An overload clutch grips a gear wheel between two bronze friction washers. Behind each washer lies one of these parts, which turns with the shaft and gives the washer a flat, hard face to rub on.

- Shaft: 10 mm across, with one flat 3.2 mm from its axis. The part must slide along it.
- Friction washer: 30 mm outside, 10.3 mm bore.
- Force: about 740 N. On one side of the clutch it comes from a disc spring that bears only near its 10.2 mm bore.
- Torque: the clutch slips at 1.75 N m, shared by two of these parts.
- One of them lies in a round recess 32 mm across.
- Greased, warm after slipping.
- Two per clutch, 16,000 a year.

A flat disc with a D-shaped hole is a blanking job, and 16,000 a year pays for a compound die that cuts rim and hole in one stroke. I use DC01 sheet, which blanks cleanly, and case-harden it to 55 HRC so that the bronze wears first. The disc is 30 mm across, to back the whole washer and stay clear of the recess. The spring presses only near the bore, so a thin disc would dish and grip on its inner edge. At 2.28 mm it dishes less, but not little enough to spread the force evenly from the start: under even pressure its rim would bend back by about 0.03 mm, and the bronze gives far less than that. A new clutch therefore grips mostly near the bore, and its slip torque rises as the washers wear in. Let each clutch slip until its torque holds steady, and only then set the spring for 1.75 N m. The hole is 10.3 mm with its flat at 3.35 mm, which gives 0.15 mm of play for sliding. Each disc takes 0.875 N m on that flat. At the flat's end, 3.8 mm out, that is about 230 N, another reason for a hard skin.

The part in build123d (millimetres):

```python
"""Clutch plate."""

from build123d import *

CLUTCH_SEAT_D = 10
CLUTCH_FLAT = 3.2
PLATE_D = 30
PLATE_T = 2.28
PLATE_PLAY = 0.15
UP = (Align.CENTER, Align.CENTER, Align.MIN)


def flatted(d, *flats):
    """A round with flats at the given X."""
    with BuildSketch() as sketch:
        Circle(d / 2)
        for x in flats:
            with Locations((x + (d / 2 if x > 0 else -d / 2), 0)):
                Rectangle(d, d, mode=Mode.SUBTRACT)
    return sketch.sketch


with BuildPart() as plate:
    Cylinder(PLATE_D / 2, PLATE_T, align=UP)
    extrude(flatted(CLUTCH_SEAT_D + 2 * PLATE_PLAY, CLUTCH_FLAT + PLATE_PLAY), PLATE_T, mode=Mode.SUBTRACT)

result = plate.part
```
